This is the standing axle of a motorised wheel that turns at 477 rpm around it. Measured forwards from the back of the mounting plate, plate and motor hub together are 8.5 mm thick with a 12 mm bore; two 20 x 32 x 7 bearings lie at 13 to 20 and 28 to 35 mm, their inner rings fitted without force, and the closed face of the wheel begins at 36 mm. The tread's middle, at 23 mm, loads it with up to 910 N, there are 8 mm of room behind the plate, and once the wheel is on, the axle can be reached and held only from behind; 2,400 a year, in a dry hall.

The wheel's closed face hides the front, so everything that fastens this axle works from the back. It is turned from 303 stainless, which machines freely and needs no plating on its fits.

A 12 mm tail passes through hub and plate and ends in an M12 x 1 thread. A shoulder clamps both parts when the nut is tightened. A 6 mm hexagon socket in the tail's end lets a key hold the axle meanwhile; the 6.1 mm through bore pilots its broach.

The bearing seats are 19.99 mm, so the standing inner rings slide on and no fitting force passes through the balls. A 23 mm collar, 8 mm long, keeps the rings apart.

The weakest place is the tail at the shoulder: 910 N x 14.5 mm on 157 mm³ is 84 MPa, against a yield of about 240 MPa.

The part in CadQuery (millimetres):

```python
"""Axle; z points forwards, and z = 0 lies 8 mm behind the back of the mounting plate."""

import math

import cadquery as cq

WHEEL_BEARING, WHEEL_BEARING_Z = (20, 32, 7), (21, 36)  # two 6804
HUB_FLOOR = 16.5
AXLE_TAIL = 12
AXLE_BORE, AXLE_KEY, AXLE_SOCKET = 6.1, 6, (1, 7)  # a hexagon key holds the axle while its nut is turned

seat, (rear, front), width = WHEEL_BEARING[0] / 2 - 0.005, WHEEL_BEARING_Z, WHEEL_BEARING[2]  # g6 seats: the standing rings slide on
tail, bore = AXLE_TAIL / 2, AXLE_BORE / 2  # M12 x 1 at its end
profile = [
    (bore, AXLE_SOCKET[0]),
    (tail - 0.7, AXLE_SOCKET[0]),
    (tail, AXLE_SOCKET[0] + 0.7),
    (tail, 10),
    (tail - 0.015, 10),
    (tail - 0.015, HUB_FLOOR),
    (seat - 0.5, HUB_FLOOR),
    (seat, HUB_FLOOR + 0.5),
    (seat, rear + width),
    (11.5, rear + width),
    (11.5, front),
    (seat, front),
    (seat, front + width - 0.5),
    (seat - 0.5, front + width),
    (bore, front + width),
]
axle = cq.Workplane("XZ").polyline(profile).close().revolve(360, (0, 0), (0, 1))

socket = (
    cq.Workplane("XY")
    .workplane(offset=AXLE_SOCKET[0])
    .polygon(6, AXLE_KEY / math.cos(math.pi / 6))
    .extrude(AXLE_SOCKET[1] - AXLE_SOCKET[0])
)

result = axle.cut(socket)
```
